Right hip yoke, 60 a year, indoors: it joins the hip's tongue to the turning thigh. Datum: where the 10 mm fore-and-aft hinge pin crosses the thigh's axis.

- Tongue: 26 mm thick fore and aft, ending 12.8 down. Its 5 mm stop pin is 6 inboard, 17 up; a removable 5 mm lock pin is 6 outboard, 17 up. The thigh locks 3 degrees inward, and from there swings 2 in and 15 out.
- Swinging back, the yoke's top passes between plates 34 mm apart.
- Thigh bushes: 25 mm outside, from −57 to −43; 18 mm outside, from −33.5 to −22.5, with a 24 mm washer above.
- Turning stop: 5 mm pin downward at radius 18.5, 123 degrees from outboard toward the back.
- Latch: 25 wide, on a 4 mm pin 23 out, 6 down; its tip, 10 wide, passes 16 to 21 out at −57. An 8 × 3 magnet at −31 holds it.

Peak fore-and-aft moment: 100 N m.

Two joints and a latch meet here, so one milled 7075 block keeps their holes in line.

A fork with a 26.4 mm slot takes the tongue. Its arms are 7.8 mm thick with centres 34.2 mm apart, so 100 N m pulls one and pushes the other with 2.9 kN. Beside the pin that is 2,900 / 172 = 17 MPa.

The fork narrows from 32 to 22 mm at its top, 24 mm above the pin. At 12 degrees out from upright it reaches 16.1 mm sideways, inside the plates' 17; untapered, it would reach 19.3 and strike.

One hole takes the lock pin, and a curved slot round the stop pin ends the swing. The slot's floor, 22.5 mm down, leaves room for the washer.

Below, stepped bores hold both bushes. Outboard stand two lugs for the latch and guides 10.2 mm apart, which take the tip's side load off its hinge.

The model, in build123d:

```python
"""Hip yoke right. Its origin lies on the thigh's axis, 350 below the brief's datum, with z up and y to the back. The left yoke is drawn, with +x outboard, and mirrored at the end."""

import math
from build123d import *

THIGH = 420
ABDUCTION_DROP, ADDUCTED = 70, 3
ABDUCTION_RANGE = (-2, 15)
PIN_D = 10
RUNNING = 0.04
TIGHT = 0.02
SIDE_PLAY = 0.2
ABDUCTION_Z = THIGH - ABDUCTION_DROP
TONGUE_HALF, YOKE_HALF, YOKE_DEPTH, YOKE_Z, YOKE_FLOOR, YOKE_TOP = 13, 16, 21, 293, 327.5, 374
YOKE_CROWN, YOKE_TAPER_Z = 11, (357, 352)  # half width of the fork's top; where its outer and inner sides begin to taper
LOCK_AT, LOCK_D = (6, 17), 5  # lock pin and stop dowel, from the abduction axis
JOURNAL_STEP = (308, 313)
JOURNAL_BUSH, NECK_BUSH = (18, 24, 1, 12), (25, 30, 1, 15)  # flanged bushes: outside, flange, its thickness, length
TURN_STOP_R = 18.5
TURN_STOP_AT = 123
TURN_STOP_D = 5
LATCH_AT = (23, 344)
LATCH_T = 5
LATCH_TIP = 10
LATCH_PIN = 4
LATCH_GUIDE = 10
LATCH_LEAD = 2
LATCH_MAGNET = (8, 3)
LATCH_MAGNET_Z = 319
X, Y, Z = Vector(1, 0, 0), Vector(0, 1, 0), Vector(0, 0, 1)
CUT = Mode.SUBTRACT


def polar(r, angle, about=(0, 0)):
    return about[0] + r * math.cos(math.radians(angle)), about[1] + r * math.sin(math.radians(angle))


def outline(corners):
    """A sketch through corners (u, v) or (u, v, radius)."""
    points, ends = [Vector(*c[:2]) for c in corners], []
    for k, corner in enumerate(corners):
        back, on = (points[k - 1] - points[k]).normalized(), (points[(k + 1) % len(points)] - points[k]).normalized()
        r, half = corner[2] if len(corner) > 2 else 0, math.radians(back.get_angle(on)) / 2
        ends.append([points[k] + way * r for way in (back / math.tan(half), (back + on).normalized() * (1 / math.sin(half) - 1), on / math.tan(half))])
    with BuildSketch(mode=Mode.PRIVATE) as sketch:
        with BuildLine():
            for before, arc in zip(ends[-1:] + ends, ends):
                if (before[2] - arc[0]).length > 1e-6:
                    Line(before[2], arc[0])
                if (arc[0] - arc[2]).length > 1e-6:
                    ThreePointArc(*arc)
        make_face()
    return sketch.sketch


def oblong(u0, u1, v0, v1, r=0):
    return outline([(u0, v0, r), (u1, v0, r), (u1, v1, r), (u0, v1, r)])


def arc_slot(r, start, end, width):
    with BuildSketch(mode=Mode.PRIVATE) as sketch:
        SlotArc(Edge.make_three_point_arc(*(polar(r, a) for a in (start, (start + end) / 2, end))), width)
    return sketch.sketch


def across(sketch, x0, x1, mode=Mode.ADD):
    """Extrudes a sketch in y, z."""
    extrude(Plane.YZ.offset(x0) * sketch, x1 - x0, dir=X, mode=mode)


def fore_aft(sketch, y0, y1, mode=Mode.ADD):
    """Extrudes a sketch in x, z."""
    extrude(Plane.XZ.offset(-y0) * sketch, y1 - y0, dir=Y, mode=mode)


def upward(sketch, z0, z1, mode=Mode.ADD):
    """Extrudes a sketch in x, y."""
    extrude(Plane.XY.offset(z0) * sketch, z1 - z0, dir=Z, mode=mode)


def turned(profile, mode=Mode.ADD):
    """Revolves corners (diameter, z) about z."""
    return revolve(Plane.XZ * outline([(c[0] / 2, *c[1:]) for c in profile]), Axis.Z, mode=mode)


def facing(point, way):
    return Plane(point, z_dir=way).location


def stepped(mouths, way, steps):
    """Holes from each mouth along way, through (diameter, depth) steps."""
    tool = turned([(0, 0), *steps, (0, steps[-1][1])], Mode.PRIVATE)
    add([facing(mouth, way) * tool for mouth in mouths], mode=CUT)


def drilled(mouths, way, d, depth, lead=0):
    stepped(mouths, way, [(d + 2 * lead, 0), *[(d, lead)] * bool(lead), (d, depth)])


def at_y(y, points):
    return [(u, y, v) for u, v in points]


LOCK_BEARING = math.degrees(math.atan2(LOCK_AT[1], LOCK_AT[0]))
LOCK_R = math.hypot(*LOCK_AT)
TURN_STOP = polar(TURN_STOP_R, TURN_STOP_AT)


def latch_way(start, mouth):
    """The notch that takes the latch's tip, with a lead-in at each side."""
    half = (LATCH_TIP + SIDE_PLAY) / 2
    side = [(start, half), (mouth - LATCH_LEAD, half), (mouth, half + LATCH_LEAD)]
    return outline(side + [(x, -y) for x, y in reversed(side)])


def make_hip_yoke_left():
    """Fork of the abduction hinge above, bearing of the rotation joint below, lugs of the latch outboard. The fork tapers, so that it passes between the hip's cheeks in extension at any abduction."""
    slot, mouth, neck = 180 - LOCK_BEARING + ADDUCTED, YOKE_HALF + LATCH_T + 1, JOURNAL_STEP[1] + 1 - YOKE_Z
    with BuildPart() as part:
        outer, inner = ([(way * YOKE_HALF, YOKE_Z), (way * YOKE_HALF, z), (way * YOKE_CROWN, YOKE_TOP, 7)] for way, z in zip((1, -1), YOKE_TAPER_Z))
        fore_aft(outline(outer + inner[::-1]), -YOKE_DEPTH, YOKE_DEPTH)
        chamfer(part.edges().filter_by(lambda e: abs(abs(e.center().Y) - YOKE_DEPTH) < 1e-6), 1.5)
        across(oblong(-TONGUE_HALF - SIDE_PLAY, TONGUE_HALF + SIDE_PLAY, YOKE_FLOOR, YOKE_TOP + 1), -YOKE_HALF, YOKE_HALF, CUT)
        half = [(YOKE_HALF - 2, 13), (YOKE_HALF, 13), (YOKE_HALF, 6, 5), (LATCH_AT[0] + 5, 6, 5)]
        lug = Pos(0, LATCH_AT[1]) * outline(half + [(c[0], -c[1], *c[2:]) for c in reversed(half)])
        for way in (1, -1):
            fore_aft(lug, way * (TONGUE_HALF + SIDE_PLAY), way * (YOKE_DEPTH - 2))
        upward(oblong(YOKE_HALF - 2, mouth, 2 - YOKE_DEPTH, YOKE_DEPTH - 2) - latch_way(YOKE_HALF, mouth), YOKE_Z, YOKE_Z + LATCH_GUIDE)
        drilled([(LATCH_AT[0], 2 - YOKE_DEPTH, LATCH_AT[1])], Y, LATCH_PIN - TIGHT, 2 * YOKE_DEPTH)
        drilled([(0, -YOKE_DEPTH, ABDUCTION_Z)], Y, PIN_D - TIGHT, 2 * YOKE_DEPTH, 0.4)
        drilled(at_y(-YOKE_DEPTH, [polar(LOCK_R, LOCK_BEARING + ADDUCTED, (0, ABDUCTION_Z))]), Y, LOCK_D + RUNNING, 2 * YOKE_DEPTH, 0.4)
        fore_aft(Pos(0, ABDUCTION_Z) * arc_slot(LOCK_R, slot - ABDUCTION_RANGE[1] + 0.3, slot - ABDUCTION_RANGE[0] - 0.3, LOCK_D + 0.2), -YOKE_DEPTH, YOKE_DEPTH, CUT)
        stepped([(0, 0, YOKE_Z)], Z, [(NECK_BUSH[0] + 1, 0), (NECK_BUSH[0], 0.5), (NECK_BUSH[0], neck), (JOURNAL_BUSH[0], neck), (JOURNAL_BUSH[0], YOKE_FLOOR - YOKE_Z)])
        drilled([(*TURN_STOP, YOKE_Z)], Z, TURN_STOP_D - TIGHT, 9, 0.4)
        drilled([(YOKE_HALF, 0, LATCH_MAGNET_Z)], -X, LATCH_MAGNET[0] + 0.1, LATCH_MAGNET[1])
    return part.part


left = make_hip_yoke_left()

with BuildPart() as part:
    add(mirror(left, Plane.YZ, mode=Mode.PRIVATE))

result = part.part
```
